This cover closes a toy's drive from the left and carries the left ends of its shafts. Give positions as rearward/up from the wheel axle, in mm, and depths leftward from the split plane. Gear pins of 2 mm, at 8/16 and 8/6, end at depth 11; their gears end at -1.5 and 2. The 3 mm axle and a 2.5 mm crank shaft at -4/10 carry parts up to 9.8. The axle's largest gear, 15.7 mm across, ends at 1 and must run free of the floor. Outside, a crank turns from depth 12 and a ratchet hub from 17. A motor at 8/26 has its face at -10.5 and must be kept from sliding out; its 6.2 mm pinion must stay free. The opposite half has 3.7 mm spigots, 1.5 high, around screws at -10.2/-4.6, 16.5/-4.6 and -9.2/24.5. Chassis bosses for two more screws stand in the split plane at -18.6/6.6 and 23.8/6.6. The road wheel, at depth 34, brings 24 N. 100,000 a year.

With everything already lying in the other half, this one has to drop on in one move and hold each part in place. It is an ABS tray 11.8 mm deep, moulded with a straight pull, and its inner wall at 10 mm leaves 0.2 mm to the parts on both shafts.

Two spacers reach in along the gear pins and stop 0.2 mm short of their gears. Two posts, 2.8 mm at the tip and about 20 mm long, stand 6.2 mm each side of the motor's axis. They end 0.05 mm from its face, so it can't slide out, and they pass clear of the pinion.

The axle's sleeve runs out to 16.8 mm, just short of the ratchet hub, to support the wheel as far out as possible.

Recesses of 3.85 mm take the spigots, so the bores line up before the screws go in. Each mounting ear is half an ear with half a hole: one screw holds both halves down.

The part in build123d (millimetres):

```python
"""Gearbox left. x runs left from the split plane, y rearward and z up from the ground; the wheel axle is at y = 66, z = 14."""

import math
from build123d import *

SUB = Mode.SUBTRACT
SIDES = (1, -1)
DRAFT = 0.6
LEAD = 0.5  # lead-in of pins and their holes
CLEAR = 2.6
MODULE = 0.5
PINION_Z = 10
WHEEL_Z = 30
CRANK_MODULE, TAKE_OFF_Z, CRANK_Z = 0.6, 12, 24
STAGE = MODULE * (PINION_Z + WHEEL_Z) / 2
CRANK_STAGE = CRANK_MODULE * (TAKE_OFF_Z + CRANK_Z) / 2
TYRE_D = 28
AXLE = (66, TYRE_D / 2)
SECOND = (AXLE[0] + 8, AXLE[1] + 6)
FIRST = (SECOND[0], SECOND[1] + STAGE)
MOTOR = (FIRST[0], FIRST[1] + STAGE)
CRANK = (AXLE[0] - 4, AXLE[1] + math.sqrt(CRANK_STAGE**2 - 4**2))
RUNS = 0.15
AXLE_D = 3
CRANK_D = 2.5
MOTOR_X, GEAR_X, GEAR_STEP = -10.5, -8.5, 3.5
CASE_IN, CASE_OUT = 10, 11.8
CASE = [(52, 5.6), (86.3, 5.6), (86.3, 50), (62, 50), (52, 39)]
CASE_SCREWS, CASE_BOSS = [(55.8, 9.4), (82.5, 9.4), (56.8, 38.5)], 5.8
CASE_EARS, EAR_Z, EAR_T = (47.4, 89.8), 20.6, 2.4
PIN_L, PIN_SEAT = 22, 2.05
SLEEVE_X = 16.8  # end of the axle's bearings


def oblong(x0, x1, y0, y1):
    return [(x0, y0), (x1, y0), (x1, y1), (x0, y1)]


def grown(points, by):
    """A polygon with every side moved outward."""
    turn = math.copysign(1, sum(a[0] * b[1] - a[1] * b[0] for a, b in zip(points, [*points[1:], points[0]])))
    ways = [Vector(b[1] - a[1], a[0] - b[0]).normalized() * turn for a, b in zip(points, [*points[1:], points[0]])]
    return [tuple(Vector(*p) + (m + n) * (by / (1 + m.dot(n))))[:2] for p, m, n in zip(points, [ways[-1], *ways], ways)]


def skin(rings, ruled=True):
    return Solid.make_loft([Wire.make_polygon(ring) for ring in rings], ruled)


def prism(points, start, end, draft=0.0, plane=Plane.XY):
    """A polygon at its size at start, which opens by the draft toward end."""
    far = grown(points, abs(end - start) * math.tan(math.radians(draft)))
    return skin([[plane.from_local_coords((*p, h)) for p in ring] for ring, h in ((points, start), (far, end))])


def rod(at, d, start, end, draft=0.0, plane=Plane.XY):
    """A boss or core pin of diameter d at start, which opens by the draft toward end."""
    base, length = Plane(plane.from_local_coords((*at, start)), z_dir=plane.z_dir * (end - start)), abs(end - start)
    return Solid.make_cone(d / 2, d / 2 + length * math.tan(math.radians(draft)), length, base) if draft else Solid.make_cylinder(d / 2, length, base)


def turned(profile, plane=Plane.XY):
    """A body of revolution about the plane's normal, from (radius, height) corners."""
    return Solid.revolve(Face(Wire.make_polygon([plane.from_local_coords((r, 0, h)) for r, h in profile])), 360, Axis(plane.origin, plane.z_dir))


def peg(at, d, root, tip, lead=LEAD, draft=0.0, plane=Plane.XY):
    """A pin with a lead-in at its tip; with a negative lead, a hole with one at its mouth."""
    r, back = d / 2 + abs(tip - root) * math.tan(math.radians(draft)), math.copysign(lead, root - tip)
    return turned([(0, root), (d / 2, root), (r, tip + back), (r - lead, tip), (0, tip)], Plane(plane.from_local_coords((*at, 0)), plane.x_dir, plane.z_dir))


def gear_window(side):
    return prism(oblong(AXLE[0] - 5.5, AXLE[0] + 5.5, CASE[0][1] - 1.6, CASE[0][1] + 2.4), side * 3, -side, DRAFT, Plane.YZ)


def case_half(side):
    """A tray from the gearbox's middle to one side, with screw bosses and mounting ears."""
    tray = prism(CASE, 0, side * CASE_OUT, -DRAFT, Plane.YZ) - prism(grown(CASE, -1.6), 0, side * CASE_IN, -DRAFT, Plane.YZ)
    tray -= gear_window(side)
    tray += rod(AXLE, 6, side * SLEEVE_X, side * (CASE_OUT - 0.5), DRAFT, Plane.YZ)
    for y, wall in zip(CASE_EARS, (CASE[0][0] + 1, CASE[1][0] - 1)):
        tray += prism(oblong(y + math.copysign(2.6, y - wall), wall, EAR_Z, EAR_Z + EAR_T), 0, side * 4, -DRAFT, Plane.YZ)
        tray -= rod((0, y), CLEAR, EAR_Z - 1, EAR_Z + 3)
    return tray.fuse(*(rod(at, CASE_BOSS, 0, side * (CASE_IN + 0.5), DRAFT, Plane.YZ) for at in CASE_SCREWS))


def shaft_bores(side):
    """Both are greased. The axle's bears at the sleeve's outer end and opens inward."""
    return [rod(AXLE, AXLE_D + RUNS, side * SLEEVE_X, 0, 0.5, Plane.YZ), peg(CRANK, CRANK_D + RUNS, side * CASE_OUT, side * CASE_IN, -0.3, plane=Plane.YZ)]


with BuildPart() as case:
    add(case_half(1))
    for k, at in enumerate((FIRST, SECOND)):
        add(rod(at, 4.6, GEAR_X + (k + 2) * GEAR_STEP + 0.2, CASE_IN + 0.5, 0.5, Plane.YZ))
        add(rod(at, PIN_SEAT, PIN_L / 2 + 0.1, -5, 0.5, Plane.YZ), mode=SUB)
    # posts that keep the motor in its pocket
    add([rod((MOTOR[0] + s * 6.2, MOTOR[1] + 2), 2.8, MOTOR_X + 0.05, CASE_IN + 0.5, 0.5, Plane.YZ) for s in SIDES])
    add(shaft_bores(1), mode=SUB)
    add([rod(at, 3.85, 0, 1.7, plane=Plane.YZ) for at in CASE_SCREWS], mode=SUB)
    add([rod(at, CLEAR, 1.7, CASE_OUT, 0.5, Plane.YZ) for at in CASE_SCREWS], mode=SUB)

result = case.part
```
